We need 20 a year of the piece that keeps a lamp's swivelling yoke on its pillar. It shows on the front of the figure.

Heights are from the shoulder of the pillar's journal, on the swivel axis. The shoulder is 9.6 mm in diameter. Above it stands a fixed hexagon, 6.4 mm across flats and 2.4 mm high, with a 2.5 mm pilot 13.6 mm deep from its top. An M3 x 16 socket screw, head 5.5 x 3 mm, goes into it.

The yoke's hub is 16 mm in diameter and its top lies 0.2 mm below the shoulder. A wave washer, 12.6 x 10 mm, sits in the hub and must be held down to shoulder level against 15 N. The yoke turns under your part by hand, many times, and must not loosen the screw. The lamp's shade passes overhead, so the screw head's top must stay below 13 mm. Indoor use.

This piece has to sit hard on the journal's shoulder while the yoke moves beneath it. Its flat lower face does both jobs: the middle bears on the shoulder, and the rim holds the washer down.

A hexagonal socket with 0.2 mm of room a side fits over the pillar's hexagon. The washer's drag therefore can't turn the piece and undo the screw.

The diameter is 16 mm, to match the hub, and the height 6.4 mm. The screw then reaches 16 - (6.4 - 2.4) = 12 mm into the 13.6 mm pilot and doesn't bottom. Its head ends at 9.4 mm, clear of the shade. The outer edge is rounded down to a flat top that carries the head.

It is printed in red PLA on its lower face, solid because it is clamped. The socket's roof slopes at 45° to the 3.4 mm screw hole, so it needs no support.

CAD program (FreeCAD, mm):

```python
"""Knob."""

import math

import FreeCAD as App
import Part
from FreeCAD import Vector

M3_CLEAR = 3.4
FIT = 0.2  # room on each side where printed pieces go into each other
HUB_D = 16
SPIGOT_AF = 6.4
SPIGOT_H = 2.4
KNOB_H, KNOB_SIDE, KNOB_TOP_D = 6.4, 4.2, 8


def hexagon(apothem, z):
    radius = apothem / math.cos(math.pi / 6)
    points = [
        Vector(radius * math.cos(i * math.pi / 3), radius * math.sin(i * math.pi / 3), z)
        for i in range(6)
    ]
    return Part.makePolygon(points + points[:1])


# the side runs into the slope through an arc of radius KNOB_SIDE
turn = math.atan2((HUB_D - KNOB_TOP_D) / 2, KNOB_H - KNOB_SIDE)
center = Vector(HUB_D / 2 - KNOB_SIDE, 0, KNOB_SIDE - KNOB_SIDE * math.tan(turn / 2))
arc_start, arc_middle, arc_end = [
    center + Vector(KNOB_SIDE * math.cos(a), 0, KNOB_SIDE * math.sin(a))
    for a in (0, turn / 2, turn)
]

bottom_center = Vector(0, 0, 0)
bottom_edge = Vector(HUB_D / 2, 0, 0)
top_edge = Vector(KNOB_TOP_D / 2, 0, KNOB_H)
top_center = Vector(0, 0, KNOB_H)
section = Part.Wire([
    Part.LineSegment(bottom_center, bottom_edge).toShape(),
    Part.LineSegment(bottom_edge, arc_start).toShape(),
    Part.Arc(arc_start, arc_middle, arc_end).toShape(),
    Part.LineSegment(arc_end, top_edge).toShape(),
    Part.LineSegment(top_edge, top_center).toShape(),
    Part.LineSegment(top_center, bottom_center).toShape(),
])
knob = Part.Face(section).revolve(Vector(0, 0, 0), Vector(0, 0, 1), 360)

# socket for the pillar's hexagon
apothem = SPIGOT_AF / 2 + FIT
socket = Part.Face(hexagon(apothem, 0)).extrude(Vector(0, 0, SPIGOT_H))
knob = knob.cut(socket)

# a roof that prints without support
roof = Part.makeLoft(
    [hexagon(apothem, SPIGOT_H), hexagon(apothem - SPIGOT_H, 2 * SPIGOT_H)], True, True
)
knob = knob.cut(roof)

knob = knob.cut(Part.makeCylinder(M3_CLEAR / 2, KNOB_H))

result = knob.removeSplitter()
Part.show(result)
```
